Small milling cutters with a 3.175 mm shank have to be held in a hollow spindle and changed by pupils. Design the piece that grips them.

Zero is the spindle's nose face, and plus is into the spindle. The spindle has an 8 mm bore that opens in a cone of 15 degrees a side, 3 mm long, to 9.6 mm at the nose. A nut on the outside pushes inward with its own cone, which narrows from 10 mm across at -3.5 to 6.8 mm at -6.3. The cutter's shank reaches in to +10.

Torque at the cutter is 0.05 N m in use and 0.17 N m at a stall; side force is 10 N. The cutter must run true, and the piece must spring open again after many changes. 500 a year.

To grip and let go thousands of times, the piece must act as a spring. I turn it from 42CrMo4, slit it, then harden and temper it to a spring temper. Tail, cone and bore are ground afterwards, since hardening distorts them and the cutter has to run true.

The tail is 7.98 mm across and reaches to +13, so the 8 mm bore guides it. The head has a cone at each end, one for the spindle and one for the nut, and both press it shut.

Two crossed slits, 0.5 mm wide and 13 mm long from the cutter's end, make four jaws. The gripping bore is 11.3 mm long, so the slits run 1.7 mm past it and the jaws bend behind the grip. Beyond that the bore opens to 4 mm and leaves the shank free.

At a stall the shank's surface carries 0.17 N m / 1.59 mm = 107 N, which the grip has to hold by friction.

The part in CadQuery (millimetres):

```python
"""Collet. The spindle's nose face, the brief's zero, is at z = -16; +z is into the spindle."""

import math
import cadquery as cq

LEAD_IN = 0.3
SPINDLE_BORE = 8
NOSE_END = -16
TAPER_ANGLE, TAPER_L = 15, 3
TAPER_D = SPINDLE_BORE + 2 * TAPER_L * math.tan(math.radians(TAPER_ANGLE))
COLLET_D, COLLET_TOP, COLLET_HEAD, COLLET_NECK, COLLET_TIP, COLLET_END = 7.98, -3, 10, -19.5, 6.8, -22.3
COLLET_RELIEF_D, COLLET_RELIEF_AT = 4, -11
SHANK_D, SLIT_W, SLIT_L = 3.175, 0.5, 13
UP = (True, True, False)


def round_section(points):
    """Half of a turned piece, as (diameter, z)."""
    return cq.Workplane("XZ").polyline([(d / 2, z) for d, z in points]).close()


def collet_profile():
    """The outside, from the tail's end to the cutter's end."""
    rise = 2 * math.tan(math.radians(TAPER_ANGLE))
    return [(COLLET_D - 2 * LEAD_IN, COLLET_TOP), (COLLET_D, COLLET_TOP - LEAD_IN), (COLLET_D, NOSE_END + (TAPER_D - COLLET_D) / rise),
            (COLLET_HEAD, NOSE_END - (COLLET_HEAD - TAPER_D) / rise), (COLLET_HEAD, COLLET_NECK), (COLLET_TIP, COLLET_END)]


slits = cq.Workplane("XY", origin=(0, 0, COLLET_END))
collet = (
    round_section([(SHANK_D, COLLET_RELIEF_AT), (COLLET_RELIEF_D, COLLET_RELIEF_AT), (COLLET_RELIEF_D, COLLET_TOP), *collet_profile(), (SHANK_D, COLLET_END)])
    .revolve(360, (0, 0, 0), (0, 1, 0))
    .cut(slits.box(COLLET_HEAD + 2, SLIT_W, SLIT_L, centered=UP, combine=False))
    .cut(slits.box(SLIT_W, COLLET_HEAD + 2, SLIT_L, centered=UP, combine=False))
)

result = collet
```
